A drone of 21 kg lands on two level runners. Each joins the feet of two legs and carries the foam that meets the ground.

From the runner's middle, along its length:
- leg fittings at ±67 mm, 29 mm long, with 16 mm through bores; an M3 screw crosses each bore at its centre, square to the runner;
- three foam pads, each 100 mm long with a 15 mm bore, centred at 0 and ±184 mm, held only by their own squeeze;
- a rubber cap on each end, which covers the last 14 mm and touches the outer pad.

In a bad landing one outer pad takes 315 N upward at its centre. The runner must not stay bent. It lies in mud, wet stubble and spray residue. We need 400 a year, and fittings and pads must slide on from the ends.

Everything slides on from the ends, so the runner is a straight tube of one diameter. Stock of 15.875 mm enters the 16 mm bores and stretches the 15 mm pads enough to hold them. Outer pads ending at 234 mm plus 14 mm for each cap give a length of 496 mm.

The bad landing bends the tube at the fitting's edge, 184 - 81.5 = 102.5 mm from the load: 315 N × 102.5 mm = 32 N m. With a 1.5 mm wall the section modulus is 223 mm³ and the stress 145 MPa. That is well under the roughly 240 MPa yield of 6061-T6.

The tube is sawn to length. A jig guides two 3.4 mm cross holes at ±67 mm for the M3 screws, which stop the runner from sliding or turning. It is left bare: 6061 stands rain and mud, but spray residue should be rinsed off.

CAD program (CadQuery, mm):

```python
"""Skid: the runner, along x from one end. Its middle, from which the brief measures, is at x = SKID_L / 2."""

import cadquery as cq

M3_CLEAR = 3.4
LEG_X = 67
SKID_L = 496
SKID_D = 15.875
SKID_WALL = 1.5

skid = (
    cq.Workplane("YZ")
    .circle(SKID_D / 2)
    .circle(SKID_D / 2 - SKID_WALL)
    .extrude(SKID_L)
)
leg_holes = (
    cq.Workplane("XZ")
    .pushPoints([(SKID_L / 2 + x, 0) for x in (-LEG_X, LEG_X)])
    .circle(M3_CLEAR / 2)
    .extrude(10, both=True)
)

result = skid.cut(leg_holes)
```
